- Hollow output shaft that turns a robot's forearm; wires pass through it and on through a 24 mm hole in the forearm.
- Datum: the forearm's end face; distances in mm toward the rear.
- Forearm: 30 mm socket, 5 deep; eight M4 threads on a 40 circle.
- Front lip seal for a 60 shaft: 1.5 to 9.5.
- Crossed-roller bearing, 50 bore: 11.5 to 24.5. A ring, reaching 21.5 to 33.5, clamps it from behind.
- Reducer cup, 32 bore: 33.5 to 39.5. Eight M4 × 50 screws run from it through ring and shaft into the forearm.
- Two 30 × 42 × 7 bearings for the input wheel: 66.5 to 80.5, held from behind. The wheel's lip, 39 bore, must pass over whatever holds them.
- Rear lip seal for a 30 shaft: 89.5 to 96.5.
- 100 N m peak, 425°/s; the input turns at 2,100 rpm. Grease bath.
- 1,500 a year.

Two seal lips and three bearings run on this shaft, so it needs hard, round, concentric seats. I turn it from 16MnCr5, case-harden it and grind the seats.

The diameters step down to the rear, 60, 50, 32 and 30 mm, so bearings, ring and reducer cup all slide on from that end. The 60 mm collar is the bearing's shoulder and also the front seal's track. A 30 mm spigot centres the forearm.

Torque goes from the cup through the clamped ring, the bearing's inner ring and the collar into the forearm. Eight holes of 4.5 mm let the screws through. At 100 N m each screw joint sees 100 / (8 × 0.02) = 625 N. The long rear tube therefore carries only the input wheel and can be thin: a 24 mm bore leaves 2.6 mm under the retaining groove.

That groove is 29.2 mm across, for a circlip without lugs, which passes the wheel's 39 mm lip.

Three edges differ from the rest, which are broken by 0.6 mm. At the step from 32 to 30 mm that would leave a flat of 1 − 0.6 = 0.4 mm for the input bearings, whose own corners take 0.3 to 0.6 mm, so they might find no stop: I break that edge by 0.2 mm at most, which leaves 1 − 0.2 = 0.8 mm, 0.2 mm more than the largest corner takes. At the rear end it would leave 28.8 mm, which can catch the seal's lip as it is pushed on: I turn a lead-in there, from 30 down to 27.5 mm over the last 3 mm. It ends 1 mm short of the seal. The 60 mm collar enters the front seal from its dry side, where the lip gives way more easily, but the corners of a 45° break can still nick it: I round the collar's rear edge by 1 mm and polish it. The bearing keeps a shoulder 60 − 2 × 1 = 58 mm across.

The part in build123d (millimetres):

```python
"""J4 shaft. The forearm's end face, from which the brief measures, lies at z = 156.5; the rear is toward -z."""

import math
from collections import namedtuple
from build123d import *

DRAFT = 2
STOCK = 2.5  # on cast faces that are machined
LEAD = 0.5  # lead-in of seats
PITCH = {3: 0.5, 4: 0.7, 5: 0.8, 6: 1, 8: 1.25, 10: 1.5, 12: 1.75}
CLEAR = {3: 3.4, 4: 4.5, 5: 5.5, 6: 6.6, 8: 9, 10: 11}
SLIP = 0.02  # off a pilot
NOTCH = 2  # width of the zero notches: at each axis two of them stand in line in the zero pose, and the encoder is mastered there
SPIGOT = 4  # height of the spigot that centres the forearm


def polar(radius, angle):
    return radius * math.cos(math.radians(angle)), radius * math.sin(math.radians(angle))


CASING_BACK = 60
ELBOW_FRONT = 155
J4_BEARING, J4_BEARING_AT = (50, 80, 13), 132  # crossed rollers
J4_SEAL, J4_REAR_SEAL = (60, 75, 8), (30, 47, 7)
FOREARM_CIRCLE = 40
J4_BORE = 24
J4_INPUT_BEARING = (30, 42, 7)
J4_INPUT_AT = 76
TUBE_START = ELBOW_FRONT + 1.5
WAYS = {sign + axis: tuple(int(sign + "1") * (axis == a) for a in "XYZ") for sign in "+-" for axis in "XYZ"}
WAYS["/X"] = (-0.8, 0, 0.6)  # of a slanted grease way
PLANES = {"X": Plane.YZ, "Y": Plane.ZX, "Z": Plane.XY}
Flat = namedtuple("Flat", "way at size rise keep", defaults=(STOCK + 1, 0))  # size: a diameter, or width, height and corner radius; keep: a boss in it
Seat = namedtuple("Seat", "way at d depth cored", defaults=(0,))  # a bore with a lead-in; cored: the hole that is there before
Holes = namedtuple("Holes", "way spots d depth sink", defaults=(None,))  # sink: diameter and depth of a counterbore
Taps = namedtuple("Taps", "way spots d depth drilled sink", defaults=(None, None))
Slot = namedtuple("Slot", "way at angle length d depth", defaults=(NOTCH, 1.5))  # about its middle: a zero notch or a keyseat
DowelSlot = namedtuple("DowelSlot", Slot._fields)  # its width is H7


def drill_depth(taps):
    return taps.drilled or taps.depth + 3 * PITCH[taps.d]


def facing(way, at):
    """The place at a point whose z looks along way."""
    return Plane(origin=at, x_dir=PLANES[way[1]].x_dir, z_dir=WAYS[way]).location


def ring(axis, at, circle, count, start=0):
    """Evenly spaced points on a circle about an axis."""
    plane = PLANES[axis]
    return [tuple(Vector(at) + plane.x_dir * u + plane.y_dir * v) for u, v in (polar(circle / 2, start + 360 * k / count) for k in range(count))]


def oblong(u0, u1, v0, v1, radius):
    return [(u0, v0, radius), (u1, v0, radius), (u1, v1, radius), (u0, v1, radius)]


def outline(points, way="+Z", at=0):
    """A face through corners (u, v, radius), at a place along an axis, that looks along way."""
    bends = []
    for k, (u, v, radius) in enumerate(points):
        corner = Vector(u, v)
        a, b = ((Vector(*points[j % len(points)][:2]) - corner).normalized() for j in (k - 1, k + 1))
        half = math.radians(a.get_angle(b)) / 2
        if radius:
            bends.append([corner + a * (radius / math.tan(half)), corner + (a + b).normalized() * (radius / math.sin(half) - radius), corner + b * (radius / math.tan(half))])
        else:
            bends.append([corner])
    edges = []
    for before, bend in zip(bends[-1:] + bends, bends):
        edges += [Edge.make_line(before[-1], bend[0])] + ([Edge.make_three_point_arc(*bend)] if bend[1:] else [])
    face = PLANES[way[1]].offset(at) * Face(Wire(edges))
    return face if face.normal_at().dot(Vector(WAYS[way])) > 0 else -face


def drafted(points, axis, start, end, edge=0, draft=DRAFT):
    """A prism along an axis that narrows from start to end, where its edge is rounded."""
    way = ("+" if end > start else "-") + axis
    with BuildPart() as prism:
        extrude(outline(points, way, start), abs(end - start), taper=draft)
        if edge:
            fillet(prism.faces().sort_by(Axis((0, 0, 0), WAYS[way]))[-1].edges(), edge)
    return prism.part


def spun(points, way="+Z", at=(0, 0, 0)):
    """A body of revolution through corners (r, z) or (r, z, radius)."""
    with BuildPart() as body:
        revolve(Plane.XZ * outline([(*p, 0)[:3] for p in points]), Axis.Z)
    return facing(way, at) * body.part


def cutter(feature):
    """What a feature takes away, about its own axis."""
    if isinstance(feature, Flat):
        if isinstance(feature.size, tuple):
            w, h, radius = feature.size
            return drafted(oblong(-w / 2, w / 2, -h / 2, h / 2, radius), "Z", 0, feature.rise, draft=0)
        return spun(oblong(feature.keep / 2, feature.size / 2, 0, feature.rise, 0))
    r, depth = feature.d / 2, feature.depth
    if isinstance(feature, (Slot, DowelSlot)):
        with BuildPart() as slot:
            with BuildSketch():
                SlotCenterToCenter(feature.length, feature.d, rotation=feature.angle)
            extrude(amount=-depth)
        return slot.part
    if isinstance(feature, Seat):
        return spun([(0, 0), (r + LEAD, 0), (r, -LEAD), (r, -depth), (0, -depth)])
    mouth = [(0, 0), (r, 0)]
    if feature.sink:
        wide, deep = feature.sink
        mouth = [(0, 0), (wide / 2, 0), (wide / 2, -deep), (r, -deep)]
    floor = [(r, -depth), (0, -depth)]
    if isinstance(feature, Taps) and drill_depth(feature) > depth:
        core = r - PITCH[feature.d] / 2
        floor = [(r, -depth), (core, -depth), (core, -drill_depth(feature)), (0, -drill_depth(feature))]
    return spun(mouth + floor)


def machine(features):
    """Cuts features into the part that is being built."""
    for feature in features:
        tool = cutter(feature)
        spots = [feature.at] if isinstance(feature, (Flat, Seat, Slot, DowelSlot)) else feature.spots
        with Locations(*[facing(feature.way, spot) for spot in spots]):
            add(tool, mode=Mode.SUBTRACT)


# A step is (diameter, up to z); corners (r, z) or (r, z, radius) may follow, where its start has an edge of its own.
Round = namedtuple("Round", "start outside inside edge", defaults=((), 0.4))


def contour(piece, inside=False):
    """The points (r, z) of a turned piece's outside or inside."""
    steps, sign, edge = piece.inside if inside else piece.outside, -1 if inside else 1, piece.edge
    points, z0 = [], piece.start
    for k, (d, z1, *own) in enumerate(steps):
        proud = [not 0 <= j < len(steps) or d > 6 and sign * (d - steps[j][0]) / 2 > edge + 0.15 for j in (k - 1, k + 1)]
        points += own or ([(d / 2 - sign * edge, z0), (d / 2, z0 + edge)] if proud[0] else [(d / 2, z0)])
        points += [(d / 2, z1 - edge), (d / 2 - sign * edge, z1)] if proud[1] else [(d / 2, z1)]
        z0 = z1
    return points


def turned(piece):
    inside = contour(piece, True) or [(0, piece.start), (0, piece.outside[-1][1])]
    return spun(contour(piece) + inside[::-1])


def tooth_gaps(gear):
    """The ring that a hob takes from a blank: involute teeth of 20 degrees, one of them on +x."""
    pitch, pressure = gear.module * gear.teeth / 2, math.radians(20)
    base, root, top = pitch * math.cos(pressure), pitch - 1.25 * gear.module, pitch + 1.1 * gear.module

    def half_angle(r):
        roll = math.acos(min(base / r, 1))
        return math.degrees((math.pi * gear.module / 2 - gear.backlash) / (2 * pitch) + math.tan(pressure) - pressure - math.tan(roll) + roll)

    low = max(base, root)
    radii, step, edges = (low, (low + 2 * pitch) / 3 + gear.module / 4, top), 360 / gear.teeth, []
    for k in range(gear.teeth):
        rise, fall = ([polar(r, k * step + side * half_angle(r)) for r in radii] for side in (-1, 1))
        feet = [polar(root, k * step + a) for a in (-half_angle(low), half_angle(low), step - half_angle(low))]
        edges += [Edge.make_three_point_arc(*rise), Edge.make_line(rise[-1], fall[-1]), Edge.make_three_point_arc(*fall[::-1]), Edge.make_line(*feet[1:])]
        if root < base:
            edges += [Edge.make_line(feet[0], rise[0]), Edge.make_line(fall[0], feet[1])]
    with BuildPart() as gaps:
        extrude(Pos(0, 0, gear.start) * Face(Wire.make_circle(top + 2), [Wire(edges)]), gear.end - gear.start, dir=(0, 0, 1))
    return gaps.part


def keyway(bore, width, start, end):
    """Cuts a DIN 6885 keyway toward +x."""
    with Locations((0, 0, start)):
        Box(keyway_top(bore, width), width, end - start, align=(Align.MIN, Align.CENTER, Align.MIN), mode=Mode.SUBTRACT)


def keyway_top(bore, width):
    return bore / 2 + {2: 1, 3: 1.4, 5: 2.3}[width]


J4_INPUT_END = J4_INPUT_AT + 2 * J4_INPUT_BEARING[2]
J4_SHOULDER, J4_GROOVE = 32, 29.2
HUB_RING_END = J4_BEARING_AT + 3
J4_JOURNAL_FROM = HUB_RING_END + 0.5
J4_SHAFT_FROM = CASING_BACK - 4
REAR_LEAD_IN = (27.5 / 2, J4_SHAFT_FROM), (J4_REAR_SEAL[0] / 2, J4_SHAFT_FROM + 3)  # for the rear seal's lip
STOP_EDGE = (J4_SHOULDER / 2 - 0.2, J4_INPUT_END), (J4_SHOULDER / 2, J4_INPUT_END + 0.2)  # 0.2 at most, so that the input bearings find their stop
COLLAR_EDGE = (J4_SEAL[0] / 2, J4_BEARING_AT + J4_BEARING[2], 1)  # polished: it enters the front seal's lip
J4_SHAFT_BLANK = Round(J4_SHAFT_FROM, [(J4_REAR_SEAL[0], J4_INPUT_AT - 1.6, *REAR_LEAD_IN), (J4_GROOVE, J4_INPUT_AT), (J4_INPUT_BEARING[0], J4_INPUT_END), (J4_SHOULDER, J4_JOURNAL_FROM, *STOP_EDGE),
                                         (J4_BEARING[0], J4_BEARING_AT + J4_BEARING[2]), (J4_SEAL[0], TUBE_START, COLLAR_EDGE), (30 - SLIP, TUBE_START + SPIGOT)],
                       [(J4_BORE, TUBE_START + SPIGOT)], 0.6)  # groove for a circlip SW 30, which has no lugs and passes the wheel's lip
J4_SHAFT_CUTS = [Holes("+Z", ring("Z", (0, 0, TUBE_START), FOREARM_CIRCLE, 8), CLEAR[4], TUBE_START - J4_JOURNAL_FROM)]
blank = J4_SHAFT_BLANK
cuts = J4_SHAFT_CUTS
gear = None
key = None

with BuildPart() as piece:
    add(turned(blank))
    machine(cuts)
    if key:
        keyway(*key)
    if gear:
        add(tooth_gaps(gear), mode=Mode.SUBTRACT)

result = piece.part
```
